This is the floor that hangs in the middle of a hydrogen drone. The origin is its centre; z = 0 is its underside.

- Hangers: flat faces at x = ±322, with M3 threads at y = ±75, z = 14.5 and 64.5.
- Fuel cell pans: against faces at y = ±115, with M4 screws at x = 0 and ±95, z = 21.5.
- Tank: M4 screws at (±60, ±60). Its valve, reached by hand from below, needs 80 x 90 mm, centred at (0, 12).
- Cargo rails: M4 screws at (±113, ±72).
- Battery tray, 91 x 149 mm: enters from below at x = -262, and is held by M4 thumb screws at y = ±85.
- Eight speed controllers, 36 x 58 mm: at x = 147, 188, 230 and 271, y = ±79.
- Circuit board, 186 x 88 mm: between their two rows, centred at x = 218, on M3 standoffs at x = 130, 209 and 306, y = ±39.
- Plastic cover under the floor: M3 screws at (±304, ±98), where its outside lies 6.5 mm under the floor.

Smaller units follow their data sheets. At a 3 g landing the floor carries about 540 N. We build 20 a year, without money for moulds.

A flat plate would need separate brackets for hangers and pans. I fold one 1.5 mm sheet of 5052 into a tray of 644 x 230 mm, so the walls are both stiffeners and mounting faces. Laser cutting and bending need no special tools.

The end walls are 71.5 mm high, to reach the upper hanger screws. The side walls need only 43.5 mm. Holes for the hangers are 3.8 mm for M3, because their places depend on the bends.

Each wall stops 2 mm short of the bend beside it, and the floor has round reliefs at its corners. The corners are therefore open, and rivet holes beside them take angles that tie the walls together.

The floor has an 84 x 96 mm opening for the valve and one of 94 x 152 mm for the battery tray. Rivet holes beside the tank's screws take stiffening channels. Pressed nuts and standoffs give threads that thin sheet cannot hold. Further windows save mass.

The part in FreeCAD (millimetres):

```python
"""Deck.

The part stands on z = 0. TUB_Z, DECK_Z, DECK_SIDE, PAN_BOLT_Z and CORNER_Z are heights from the axes of the frame's crosswise tubes,
15.5 mm over the floor's underside; END_WALL counts from the axes of the lengthwise tubes, STEP higher.
"""

import FreeCAD as App
import Part
from FreeCAD import Vector
import math

M3_CLEAR, M4_CLEAR = 3.4, 4.5
M3_PRESSED, M4_PRESSED = 4.2, 5.4  # for self-clinching nuts and standoffs
M3_LOOSE = 3.8
RIVET_HOLE = 3.2
TAPPING_CLEAR = 2.6
GRID = 335  # from the middle to each tube
STEP = 24  # the lengthwise tubes lie this far over the crosswise ones
HANGER_BACK = 13
HANGER_BOLT = 25
SHEET, BEND_R = 1.5, 1.5
TUB_Z = -22  # outside of the plastic cover's bottom, under the floor's ends
SHORT_POST = 8
DECK_Z = TUB_Z + SHORT_POST - SHEET  # underside; the cover's standoffs, SHORT_POST long, pass through the cover and end flush with it
DECK_REACH, DECK_HALF, DECK_SIDE, END_WALL = GRID - HANGER_BACK, 115, 28, 32
HANGER_AT = 75
PAN_BOLTS, PAN_BOLT_Z = (-95, 0, 95), 6
DECK_POSTS = [(x, y) for x in (-304, 304) for y in (-98, 98)]
CORNER_Z = 9
CORNER_RIVET = 14
CORNER_PITCH = 20
BEARER_RIVETS = (26, 97, 106)
VALVE_OPENING = 84
RELIEF_AT = (-186, -88)
UNION_D = 10
FILL_HOLE = 96
FILL_Y = 12
CRADLE_AT = 60
BOARD_X = 218
BOARD_HOLES = [(x, y) for x in (-88, -9, 88) for y in (-39, 39)]
ESC_Y = 79
ESC_XS = (147, 188, 230, 271)
ESC_BOLT = 20
BATTERY_X = -262
BAY = (94, 152)
BATTERY_BOLTS = [(0, -85), (0, 85)]
MAIN_AT = (-192, 58)
MAIN_PLUG = (14, 34, 24)
MAIN_BOLT = 24
PILOT_X = -146
DAMPER_NECK = 6
DAMPERS = [(x, y) for x in (-24, 24) for y in (-49, 49)]
RADIO_AT = (-92, 0)
RANGER_AT = (-192, -36)
UNIT_BOLT = 19
RANGER_WINDOW = (14, 28)
AERIALS = [(-288, 101), (302, 82)]
AERIAL_THREAD = 6.35
SUPPLY_PLACES = [(-226, -99), (-226, 99)]
FUSE_AT = (0, 88)
COMB_X = 78
COMB_Y = 101
COMB_SCREWS = (-2, 6.5)
RAIL_BOLT = (113, 72)
BOTH = (1, -1)
RAIL_BOLTS = [(a * RAIL_BOLT[0], b * RAIL_BOLT[1]) for a in BOTH for b in BOTH]
BEND_OUT = BEND_R + SHEET
RELIEF = 2  # each wall stops this short of the bend beside it


def joined_face(edges):
    """A face inside these edges, given counterclockwise, with straight lines across the gaps."""
    outline = []
    for edge, following in zip(edges, edges[1:] + edges[:1]):
        outline += [edge, Part.makeLine(edge.valueAt(edge.LastParameter), following.valueAt(following.FirstParameter))]
    return Part.Face(Part.Wire(outline))


def arc(x, y, r, start, end):
    return Part.makeCircle(r, Vector(x, y, 0), Vector(0, 0, 1), start, end)


def disc(x, y, r):
    return Part.Face(Part.Wire(Part.makeCircle(r, Vector(x, y, 0))))


def slot(x, y, long, high):
    r = high / 2
    a = long / 2 - r
    return joined_face([arc(x + a, y, r, -90, 90), arc(x - a, y, r, 90, 270)])


def rounded_rectangle(x, y, long, wide, r):
    a, b = long / 2 - r, wide / 2 - r
    return joined_face([arc(x + a, y + b, r, 0, 90), arc(x - a, y + b, r, 90, 180),
                        arc(x - a, y - b, r, 180, 270), arc(x + a, y - b, r, 270, 360)])


def wall_face(length, height, holes=(), windows=()):
    """The flat part of a wall seen from inside: x along the bend, y up from the floor's underside."""
    half, r = length / 2 - BEND_OUT - RELIEF, 4
    face = joined_face([Part.makeLine(Vector(-half, BEND_OUT, 0), Vector(half, BEND_OUT, 0)),
                        arc(half - r, height - r, r, 0, 90), arc(r - half, height - r, r, 90, 180)])
    openings = [disc(x, y, d / 2) for x, y, d in holes]
    openings += [slot(*window) for window in windows]
    return face.cut(openings).Faces[0]


def floor_face(length, width, holes, windows):
    """The flat part of a floor, with a round relief at each corner."""
    x0, y0 = length / 2 - BEND_OUT, width / 2 - BEND_OUT
    face = Part.makePlane(2 * x0, 2 * y0, Vector(-x0, -y0, 0))
    openings = [disc(a * x0, b * y0, RELIEF) for a in BOTH for b in BOTH]
    openings += [disc(x, y, d / 2) for x, y, d in holes]
    openings += [rounded_rectangle(*window) for window in windows]
    return face.cut(openings).Faces[0]


def bend(half):
    """A quarter turn along x, from the floor's edge up to a wall whose outer face is at y = 0."""
    def point(r, angle):
        a = math.radians(angle)
        return Vector(-half, -BEND_OUT + r * math.cos(a), BEND_OUT + r * math.sin(a))

    outer = Part.Arc(point(BEND_OUT, -90), point(BEND_OUT, -45), point(BEND_OUT, 0)).toShape()
    inner = Part.Arc(point(BEND_R, 0), point(BEND_R, -45), point(BEND_R, -90)).toShape()
    top = Part.makeLine(point(BEND_OUT, 0), point(BEND_R, 0))
    side = Part.makeLine(point(BEND_R, -90), point(BEND_OUT, -90))
    return Part.Face(Part.Wire([outer, top, inner, side])).extrude(Vector(2 * half, 0, 0))


def folded(floor, walls):
    """A pan on z = 0. Each wall: its turn about z from +y, the distance to its outer face, and its flat part."""
    upright = App.Placement(Vector(0, 0, 0), App.Rotation(Vector(1, 0, 0), 90))
    parts = []
    for turn, reach, face in walls:
        rotation = App.Rotation(Vector(0, 0, 1), turn)
        outside = App.Placement(rotation.multVec(Vector(0, reach, 0)), rotation)
        parts.append(face.extrude(Vector(0, 0, SHEET)).transformed((outside * upright).toMatrix()))
        parts.append(bend(max(v.X for v in face.Vertexes)).transformed(outside.toMatrix()))
    return floor.extrude(Vector(0, 0, SHEET)).multiFuse(parts).removeSplitter()


def hanger_holes(z):
    return [(a * HANGER_AT, z + b * HANGER_BOLT, M3_LOOSE) for a in BOTH for b in BOTH]


CRADLE_FEET = [(a * CRADLE_AT, b * CRADLE_AT) for a in BOTH for b in BOTH]
ESC_PLACES = [(x, s * ESC_Y) for s in (-1, 1) for x in ESC_XS]
ESC_BOLTS = [(x, y + s * ESC_BOLT) for x, y in ESC_PLACES for s in BOTH]
BOARD_POSTS = [(BOARD_X + x, y) for x, y in BOARD_HOLES]
BATTERY_NUTS = [(BATTERY_X + x, y) for x, y in BATTERY_BOLTS]
DAMPER_PLACES = [(PILOT_X + x, y) for x, y in DAMPERS]
UNIT_BOLTS = [(x + s * UNIT_BOLT, y) for x, y in (FUSE_AT, *SUPPLY_PLACES) for s in BOTH]
UNIT_BOLTS += [(x, y + s * pitch) for (x, y), pitch in ((RADIO_AT, UNIT_BOLT), (RANGER_AT, UNIT_BOLT), (MAIN_AT, MAIN_BOLT)) for s in BOTH]
BEARER_HOLES = [(a * CRADLE_AT, b * y) for a in BOTH for b in BOTH for y in BEARER_RIVETS]
CORNER_ZS = [CORNER_Z + s * CORNER_PITCH / 2 for s in BOTH]
COMB_BOLTS = [(a * COMB_X, b * (COMB_Y + y)) for b in BOTH for a in BOTH for y in COMB_SCREWS]


def corner_holes(reach):
    """For the rivets of the angles, in a wall from whose middle it is this far to the outer face of the wall beside it."""
    return [(s * (reach - SHEET - CORNER_RIVET), z - DECK_Z, RIVET_HOLE) for s in BOTH for z in CORNER_ZS]


def deck_faces():
    holes = [(*p, M4_CLEAR) for p in CRADLE_FEET + RAIL_BOLTS] + [(*p, M3_CLEAR) for p in ESC_BOLTS + UNIT_BOLTS] + [(*p, DAMPER_NECK) for p in DAMPER_PLACES]
    holes += [(*p, M3_PRESSED) for p in DECK_POSTS + BOARD_POSTS] + [(*p, M4_PRESSED) for p in BATTERY_NUTS] + [(*p, RIVET_HOLE) for p in BEARER_HOLES]
    holes += [(*p, TAPPING_CLEAR) for p in COMB_BOLTS] + [(*p, AERIAL_THREAD + 0.15) for p in AERIALS] + [(*RELIEF_AT, UNION_D + 0.3)]
    windows = [(0, FILL_Y, VALVE_OPENING, FILL_HOLE, 30), (*RANGER_AT, *RANGER_WINDOW, 6), (*MAIN_AT, MAIN_PLUG[0] + 1, MAIN_PLUG[1] + 1, 2), (BATTERY_X, 0, *BAY, 4)]
    windows += [(PILOT_X, 0, 56, 76, 12), (98, 0, 36, 100, 12), (0, -76, 72, 44, 12)] + [(BOARD_X + x, 0, 74, 56, 12) for x in (-46, 42)]
    end = wall_face(2 * DECK_HALF, STEP + END_WALL - DECK_Z, hanger_holes(STEP - DECK_Z) + corner_holes(DECK_HALF), [(0, 38, 110, 36)])
    side = wall_face(2 * DECK_REACH, DECK_SIDE - DECK_Z, [(x, PAN_BOLT_Z - DECK_Z, M4_PRESSED) for x in PAN_BOLTS] + corner_holes(DECK_REACH),
                     [(s * x, 22, 60, 14) for s in BOTH for x in (170, 255)])
    return floor_face(2 * DECK_REACH, 2 * DECK_HALF, holes, windows), [(0, DECK_HALF, side), (180, DECK_HALF, side), (90, DECK_REACH, end), (-90, DECK_REACH, end)]


result = folded(*deck_faces())
Part.show(result)
```
